Between a toy robot's forearm and its wheel sits a carrier. It plugs into the arm, and the wheel spins on it.

Datum: the forearm's end face on the wheel's axis, z toward the wheel.

- The forearm's socket takes a stud 10 mm across and 4 mm high, from z = 0 to -4 mm.
- A steel axle, 4.5 mm across, passes through and is fixed in the wheel. Its head, 7 mm across and 1.2 mm thick, has its underside at z = 0 and must stay inside the carrier.
- The wheel has a well with its floor at z = 16.3 mm, where it is 16.2 mm across.
- The wheel must spin freely, without grease.
- A child's tug on the wheel can reach 40 N.

Need: 200,000 a year.

One ABS moulding does both jobs: a hollow stud for the arm and a plain sleeve for the axle.

The stud's bore is nearly 8 mm, so the 7 mm axle head sits inside it, out of reach. The body is 16 mm long, which leaves 0.3 mm end play before the well's floor, and 15.6 mm across at the wheel, which leaves 0.3 mm all round.

The sleeve's bore is 4.75 mm at the wheel's end, 0.25 mm over the axle, and widens slightly with draft toward the head. It runs the full 16 mm to keep the wheel from wobbling. Four webs tie it to the 1.5 mm outer wall. They are 1.1 mm thick at the wheel's end and 1.3 mm at the arm's, or 73 to 89% of that wall, where about 60% is the usual limit against sinking. Faint sink lines may therefore show on the outside along the webs; they don't affect the fit.

Under a 40 N tug the head bears on about 14 mm², or 3 MPa. Steel on ABS runs dry at these loads.

The part in FreeCAD (millimetres):

```python
"""Hub."""

import math

import FreeCAD as App
import Part
from FreeCAD import Vector

WALL = 1.5
THIN = 1.2  # the sleeve's wall
EDGE = 0.6  # radius of touchable edges
DRAFT = 0.5
LEAN = math.tan(math.radians(DRAFT))
STUD_D, STUD_H, STUD_BORE, STUD_EDGE = 10, 4, 8, 0.3
RIB = 1.1  # the webs' least thickness, and how far they stand back from the wheel's end
LEAD_IN = 0.3
LAND, STUD_TAPER = 2.8, 0.05  # so far up, studs and what grips them are straight; then they narrow
HUB_D, HUB_L = 15.6, 16
AXLE_D = 4.5
AXLE_PLAY = 0.25


def stud():
    tube = Part.makeCylinder(STUD_D / 2, LAND)
    tip = Part.makeCone(STUD_D / 2, STUD_D / 2 - STUD_TAPER, STUD_H - LAND, Vector(0, 0, LAND))
    tube = tube.fuse(tip).removeSplitter()
    tube = tube.makeFillet(STUD_EDGE, [e for e in tube.Edges if e.CenterOfMass.z > STUD_H - 1e-4])
    return tube.cut(Part.makeCone(STUD_BORE / 2 - 2 * STUD_H * LEAN, STUD_BORE / 2, STUD_H))


def web(start, end, low, high):
    """A thin rib along x that thickens upward."""
    profiles = []
    for z in (low, high):
        grow = (z - low) * LEAN
        x0, x1, y = start - grow, end + grow, RIB / 2 + grow
        profiles.append(Part.makePolygon([
            Vector(x0, -y, z), Vector(x1, -y, z), Vector(x1, y, z), Vector(x0, y, z), Vector(x0, -y, z),
        ]))
    return Part.makeLoft(profiles, True, True)


def make_hub():
    """The wheel's carrier: a stud on top, and a sleeve for the axle inside. Here z = 0 is the wheel's end and z runs toward the arm, so the brief's z is 16 mm less this one"""
    bore, depth = (AXLE_D + AXLE_PLAY) / 2, HUB_L - WALL
    hub = Part.makeCone(HUB_D / 2, HUB_D / 2 - HUB_L * LEAN, HUB_L)
    hub = hub.makeFillet(EDGE, [e for e in hub.Edges if e.CenterOfMass.z > HUB_L - 1e-4])
    hub = hub.cut(Part.makeCone(HUB_D / 2 - WALL, HUB_D / 2 - WALL - depth * LEAN, depth))
    sleeve = Part.makeCone(bore + THIN, bore + THIN + depth * LEAN, depth)
    rib = web(bore + THIN / 2, HUB_D / 2 - WALL / 2, RIB, depth)
    ribs = [rib.rotated(Vector(0, 0, 0), Vector(0, 0, 1), 90 * i) for i in range(4)]
    hub = hub.multiFuse([sleeve] + ribs).removeSplitter()
    hub = hub.cut(Part.makeCone(bore, bore + HUB_L * LEAN, HUB_L))
    rims = [e for e in hub.Edges if isinstance(e.Curve, Part.Circle) and e.CenterOfMass.z > HUB_L - 1e-4]
    hub = hub.makeChamfer(LEAD_IN, [min(rims, key=lambda e: e.Curve.Radius)])
    return hub.fuse(stud().translated(Vector(0, 0, HUB_L))).removeSplitter()


result = make_hub()
Part.show(result)
```
